- Floor of a rack-mount water chiller. It carries the insides and ties the case together. It slides on cabinet rails, so nothing may project below z = 0.
- Datum: middle of the case's lower front edge; x right, y back, z up.
- Front panel: inner face y = 1.2, M4 screws at x = -190, 0, 190, z = 16. Its side returns fill the corners back to y = 43. Bars behind it start at x = ±198.5.
- Side walls: inner faces x = ±213.8, M4 screws at y = 265, z = 17.
- Rear panel: outer face y = 300; its side returns hang down to z = 27.
- M4 fixings from above (x, y): rear panel (-183, 287), (-49, 287), (202, 287); air duct (-16, 84), (200, 84), (-16, 266), (200, 266); drip tray (-202, 105), (-107, 114), (-91, 173), (-35, 173).
- Load: 170 N filled; 680 N in the lifting test.
- 2,000 a year.

The floor has to stay flat below and offer threads above and on three sides. I make it a pan of 1.2 mm galvanised steel, laser cut with three bends, which needs no tool of its own.

Eleven 4 mm holes take pressed-in studs with flush heads, so the underside still slides on rails. Five 5.4 mm holes in the flanges take clinch nuts.

The nuts set the flange heights. Each wants 7 mm from its centre to the edge: the front flange is 23 mm high for screws at 16, and the side flanges are 25 mm for screws at 17, which still passes under the rear panel's returns at 27.

The front flange ends at x = ±197, 1.5 mm short of the bars. The side flanges start at y = 45, 2 mm behind the front panel's returns. The corners stay open and need no weld.

Even if the two side screws took the whole 680 N of the lifting test, that is 340 N each, little for M4.

CAD program (FreeCAD, mm):

```python
"""Base."""

import math

import FreeCAD as App
import Part
from FreeCAD import Vector

WIDTH, DEPTH = 430, 300
T, BEND_R = 1.2, 1.2  # sheet and inside radius
SETBACK = 1.5 * T + BEND_R  # from an outside corner to the end of its relief
SIDE = WIDTH / 2 - T  # inner face of a side wall
RETURN = 43
BASE_SIDE_H, BASE_FRONT_H, INSIDE_HANDLES = 25, 23, 197
CLINCH_D = {3: 4.2, 4: 5.4}
TANK_X = -164
TANK_SIDES = (-31, 50)
STRAP_Y = 105
STRAP_GROOVE = 1.5
PUMP_X = -63
PUMP_Y = 123
PUMP_FOOT_Y = 50
PUMP_BOLTS = 56
CORE_X = 92
CORE_Y = 175
DUCT_W = 200
DUCT_FOOT = 16
RIGHT = Vector(1, 0, 0)
BACK = Vector(0, 1, 0)
UP = Vector(0, 0, 1)


def grid(x, y, dx, dy, nx=2, ny=2):
    return [Vector(x + (i - (nx - 1) / 2) * dx, y + (j - (ny - 1) / 2) * dy, 0) for i in range(nx) for j in range(ny)]


STRAP_X = (TANK_X + TANK_SIDES[0] + STRAP_GROOVE, TANK_X + TANK_SIDES[1] - STRAP_GROOVE)  # inner faces of the legs of the tank's strap, which is bolted down through the drip tray
FOOT_SCREWS = [Vector(x, 0, 16) for x in (-190, 0, 190)]
COVER_Y, COVER_Z = 35, (17, 166.5)
COVER_BASE = [Vector(s * WIDTH / 2, DEPTH - COVER_Y, COVER_Z[0]) for s in (1, -1)]
REAR_STUDS = [Vector(x, DEPTH - 13, 0) for x in (-183, -49, 202)]
DUCT_STUDS = grid(CORE_X, CORE_Y, DUCT_W + DUCT_FOOT, 182)
STRAP_STUDS = [Vector(STRAP_X[0] - 8.5, STRAP_Y, 0), Vector(STRAP_X[1] + 8.5, STRAP_Y + 9, 0)]
PUMP_STUDS = grid(PUMP_X, PUMP_Y + PUMP_FOOT_Y, PUMP_BOLTS, 0, ny=1)
BASE_STUDS, TRAY_STUDS = REAR_STUDS + DUCT_STUDS, STRAP_STUDS + PUMP_STUDS


def flange(start, end, back, rise, height, t=T):
    """A right-angle bend and its leg. start to end is the outside corner; the parent sheet lies toward back."""
    def at(u, v):
        return start + back * u + rise * v

    root = 1.5 * t + BEND_R
    bend = t + BEND_R  # centre of both bend radii, from the outside faces
    outer = bend - bend * math.sqrt(0.5)
    inner = bend - BEND_R * math.sqrt(0.5)
    section = Part.Wire([
        Part.makeLine(at(bend, 0), at(root, 0)),
        Part.makeLine(at(root, 0), at(root, t)),
        Part.makeLine(at(root, t), at(bend, t)),
        Part.Arc(at(bend, t), at(inner, inner), at(t, bend)).toShape(),
        Part.makeLine(at(t, bend), at(t, height)),
        Part.makeLine(at(t, height), at(0, height)),
        Part.makeLine(at(0, height), at(0, bend)),
        Part.Arc(at(0, bend), at(outer, outer), at(bend, 0)).toShape(),
    ])
    return Part.Face(section).extrude(end - start)


def pierce(places, way, d):
    return [Part.makeCylinder(d / 2, 8, place - way * 4, way) for place in places]


edge = SIDE - SETBACK
base = Part.makeBox(2 * edge, DEPTH - T - SETBACK, T, Vector(-edge, T + SETBACK, 0))
flanges = [flange(Vector(-INSIDE_HANDLES, T, 0), Vector(INSIDE_HANDLES, T, 0), BACK, UP, BASE_FRONT_H)]
for s in (1, -1):
    flanges.append(flange(Vector(s * SIDE, RETURN + 2, 0), Vector(s * SIDE, DEPTH - SETBACK, 0),
                          Vector(-s, 0, 0), UP, BASE_SIDE_H))
base = base.multiFuse(flanges).removeSplitter()

holes = pierce(FOOT_SCREWS, BACK, CLINCH_D[4])
holes += pierce(COVER_BASE, RIGHT, CLINCH_D[4])
holes += pierce(BASE_STUDS + TRAY_STUDS, UP, 4)

result = base.cut(holes)
Part.show(result)
```
